A robot hand that plays glove puppets turns on one upright servo. This part stands on the base's lid and holds that servo, so the whole hand's moment passes through it.

Datum: the servo's shaft axis and the underside of its ears; x toward the shaft's end of the case, in mm.

- Servo: case 40.4 x 20, from x -30.3 to 10.1, reaching 26.7 below the ears. The ears have four holes on 49.5 x 10, centred at x -10.1.
- Lid: four M3 holes at x -26 and 5, y -4 and 6. Screw heads are 2.4 high.
- The servo must go in and out from one side with the part already on the lid.
- Load: 3.6 N m of tipping moment at the ears, in any direction, rising to 4.1 at the lid, when a wrist motor stalls against an obstacle at the palm's top edge.
- Indoor use; 2 a year.

Everything hangs on 3.6 N m passing from two servo ears to four screws in a lid. A folded bracket does this in one piece: two tabs under the ears, a back, and a flange to stand on. It is laser-cut from 2 mm aluminium 5052-H32.

The folds are the weak places. Each tab is 19.5 mm wide at its fold, so the pair has a section modulus of 26 mm³ and sees 3,600 / 26 = 138 MPa, against a yield of 193. Straight tabs of 8.5 mm, the width at their ends, would see about 320 and bend. At the lower fold the back is 43 mm wide and sees 4.1 N m, or 143 MPa.

The 41 mm window between the tabs passes the 40.4 mm case from the open side. Notches 2.5 mm wide beside the folds keep them from tearing. Back and flange stand 3 mm off the servo, which leaves 0.6 mm over the screw heads.

The model, in CadQuery:

```python
"""Cradle."""

import cadquery as cq

FIT = 0.2  # margin for picking edges by their place
M3_CLEAR = 3.4
M3_HEAD_CLEAR = 6.5
SERVO_L, SERVO_W, SERVO_AXIS, SERVO_DOWN = 40.4, 20, 10.1, 26.7
SERVO_HOLES = (49.5, 10)
SERVO_MID = SERVO_AXIS - SERVO_L / 2
DISC_CIRCLE = 14
SHEET, BEND_R = 2, 2
HEAD_ROOM = 3  # for screw heads between servo and cradle
CRADLE_L, CRADLE_NECK, CRADLE_STEP, CRADLE_EDGE = 58, 43, -23, 11
CRADLE_WING = 11  # each tab of the standing cradle, which carries the whole hand, is this much wider at its fold
CRADLE_BACK = SERVO_W / 2 + HEAD_ROOM
CRADLE_FLOOR = SERVO_DOWN + HEAD_ROOM
CRADLE_HORN = (-6, -15)  # middle of the horn holes in the back, which the hand's other cradle needs and this one leaves empty: x, z
CRADLE_WINDOW, CRADLE_RELIEF = 41, 2.5  # between the tabs; the notches beside their bends
CORNER_R = 2  # free corners of the sheet pieces
CRADLE_FEET = [(x, y) for x in (-26, 5) for y in (-4, 6)]


def block(xs, ys, zs):
    """A box between two values on each axis."""
    size = [abs(pair[1] - pair[0]) for pair in (xs, ys, zs)]
    middle = tuple(sum(pair) / 2 for pair in (xs, ys, zs))
    return cq.Workplane("XY").box(*size).translate(middle)


def both(half):
    return -half, half


back, floor, far = -CRADLE_BACK - SHEET, -CRADLE_FLOOR - SHEET, 2 * CRADLE_L
length = CRADLE_L + 2 * CRADLE_WING
ends = [SERVO_MID + x for x in both(length / 2)]

# the bent sheet, open toward +y
outer = block(ends, (back, CRADLE_EDGE), (floor, 0)).edges("|X and <Y").fillet(BEND_R + SHEET)
inner = block(ends, (-CRADLE_BACK, CRADLE_EDGE), (-CRADLE_FLOOR, -SHEET)).edges("|X and <Y").fillet(BEND_R)
cradle = outer.cut(inner)

# window between the tabs, with its notches
cradle = cradle.cut(block([SERVO_MID + x for x in both(CRADLE_WINDOW / 2)], both(far), (-BEND_R - SHEET, 0)))
cradle = cradle.cut(
    cq.Workplane("XZ", origin=(SERVO_MID, -CRADLE_BACK, -BEND_R - SHEET))
    .rarray(CRADLE_WINDOW - CRADLE_RELIEF, 1, 2, 1)
    .slot2D(2 * CRADLE_RELIEF, CRADLE_RELIEF, 90)
    .extrude(SHEET)
)

# neck
for way in (-1, 1):
    cradle = cradle.cut(block((SERVO_MID + way * CRADLE_NECK / 2, way * far), both(far), (floor, CRADLE_STEP)))

# free corners
cradle = cradle.faces("<X or >X").edges(">Y or <Z").chamfer(CRADLE_WING)
steps = cradle.edges("|Y").filter(lambda edge: abs(edge.Center().z - CRADLE_STEP) < FIT)
cradle = steps.add(cradle.edges("|Z").edges(">Y")).fillet(CORNER_R)

# holes in the floor
cradle = cradle.cut(
    cq.Workplane("XY", origin=(0, 0, floor))
    .pushPoints(CRADLE_FEET)
    .circle(M3_CLEAR / 2)
    .extrude(SHEET)
)

# holes in the back for a disc horn and its centre screw
cradle = cradle.cut(
    cq.Workplane("XZ", origin=(CRADLE_HORN[0], -CRADLE_BACK, CRADLE_HORN[1]))
    .circle(M3_HEAD_CLEAR / 2)
    .polarArray(DISC_CIRCLE / 2, 0, 360, 4)
    .circle(M3_CLEAR / 2)
    .extrude(SHEET)
)

# the hole pattern of a standard servo
cradle = cradle.cut(
    cq.Workplane("XY", origin=(SERVO_MID, 0, 0))
    .rarray(*SERVO_HOLES, 2, 2)
    .circle(M3_CLEAR / 2)
    .extrude(-SHEET)
)

result = cradle
```
